- Raises a crawler's camera by hand in big ducts and lowers it in small ones, by 130.
- It slides in an upright post: bore 20.4, 178 deep, with a floor that has a drain hole 6 across in its middle. Datum: that floor.
- An M5 x 12 thumb screw enters the post from the rear at 166, through a boss that ends 18.4 from the post's middle, and locks it.
- The camera must keep looking forward, and the mast must not pull out by mistake.
- The camera's arm screws in from the front, at 204 with the mast down: M14 x 1.5, thread 10 long, shoulder 17 across.
- A 4 mm cable enters from the rear at the same height through an M12 x 1.5 gland with a 14 hexagon, and leaves through the arm.
- Allow a 20 N knock at the camera, whose front stands 153 ahead of the post's middle.
- Grease, water and frost; 30 a year.

Sliding in a greasy post calls for a bare, smooth surface that does not rust, so this is stainless 303, turned against a centre. The stem is 20 across, with 0.4 of play in the post. Fully raised, 48 still stands in the post to guide it.

A keyway in the rear, 5.4 wide and 2.5 deep, takes the thumb screw's tip. It keeps the camera forward, and its lower end stops the mast at 130. Lowered, the stem rests on the post's floor. The depth keeps the mast from being pulled out by mistake: two turns of the thumb screw draw its tip back 1.6, which would clear a keyway 1.5 deep. In this one 0.9 of the tip still holds after two turns, and the tightened screw's head stays about 1 off its boss.

The head is 28 across and 24 high, with flats 22 apart. That size leaves each flat 17.3 wide, just enough for the arm's 17 shoulder, and the gland's hexagon fits as well. The two threaded holes meet in the middle, so the cable passes straight through.

A sideways knock of 20 N acts 156 above the post when raised: 3.1 N m, about 4 MPa in the stem. It also acts 153 in front of the stem and twists it with another 3.1 N m: 2 MPa of shear, which makes about 5 MPa in all. The thumb screw's tip takes this twist 8.6 from the middle, with about 360 N: 25 MPa of shear in the screw, which holds, though the tip may dent the keyway's side.

The part in build123d (millimetres):

```python
"""Mast. The keyway keeps the camera looking forward; its lower end is the upper stop."""

import math
from build123d import *

FINE = 1.5
GLAND_D = 12
POST_L = 178
POST_SCREW_DOWN = 12
MAST_D, MAST_L, MAST_TRAVEL = 20, 216, 130
MAST_HEAD_D, MAST_AF, MAST_HEAD = 28, 22, 12
KEYWAY_W, KEYWAY_DEEP = 5.4, 2.5  # for the thumb screw's tip, which still holds the mast when two turns loose
BOOM_THREAD = 14
BOOM_THREAD_L = 10
UP = (Align.CENTER, Align.CENTER, Align.MIN)
DOWN = (Align.CENTER, Align.CENTER, Align.MAX)


def polar(r, turn):
    return r * math.cos(math.radians(turn)), r * math.sin(math.radians(turn))


def facing(origin, z, x=None):
    """A place whose z points along z."""
    return Plane(origin=origin, z_dir=z, x_dir=x).location


def radial(r, turn, z):
    """A place on a round face about Z that looks outward."""
    return facing((*polar(r, turn), z), (*polar(1, turn), 0), (0, 0, 1))


def turned(*corners):
    """Half section about Z through corners (diameter, z), or (diameter, z, chamfer)."""
    with BuildSketch(Plane.XZ) as section:
        Polygon(*[(d / 2, z) for d, z, *_ in corners], align=None)
        for d, z, *size in corners:
            if size:
                chamfer(section.vertices().sort_by_distance((d / 2, z, 0))[0], size[0])
    return section.sketch


def hole(d, depth):
    Cylinder(d / 2, depth, align=DOWN, mode=Mode.SUBTRACT)


KEYWAY_ENDS = (POST_L - POST_SCREW_DOWN - MAST_TRAVEL + (KEYWAY_W - 5) / 2, POST_L - POST_SCREW_DOWN + 2)

neck, middle = MAST_L - 2 * MAST_HEAD, MAST_L - MAST_HEAD
low, high = KEYWAY_ENDS
with BuildPart() as mast:
    revolve(turned((0, 0), (MAST_D, 0, 1), (MAST_D, neck), (MAST_HEAD_D, neck, 1), (MAST_HEAD_D, MAST_L, 1), (0, MAST_L)), Axis.Z)
    with Locations(*[radial(MAST_AF / 2, turn, middle) for turn in (90, 270)]):
        Box(2 * MAST_HEAD, MAST_HEAD_D, MAST_HEAD_D, align=UP, mode=Mode.SUBTRACT)
    with Locations(radial(MAST_AF / 2, 90, middle)):
        hole(GLAND_D, MAST_AF / 2)
    with Locations(radial(MAST_AF / 2, 270, middle)):
        hole(BOOM_THREAD, BOOM_THREAD_L + 2.3)
        hole(BOOM_THREAD - FINE, BOOM_THREAD_L + 4.6)
    with BuildSketch(Plane(radial(MAST_D / 2, 90, (low + high) / 2))):
        SlotCenterToCenter(high - low, KEYWAY_W)
    extrude(amount=-KEYWAY_DEEP, mode=Mode.SUBTRACT)

result = mast.part
```
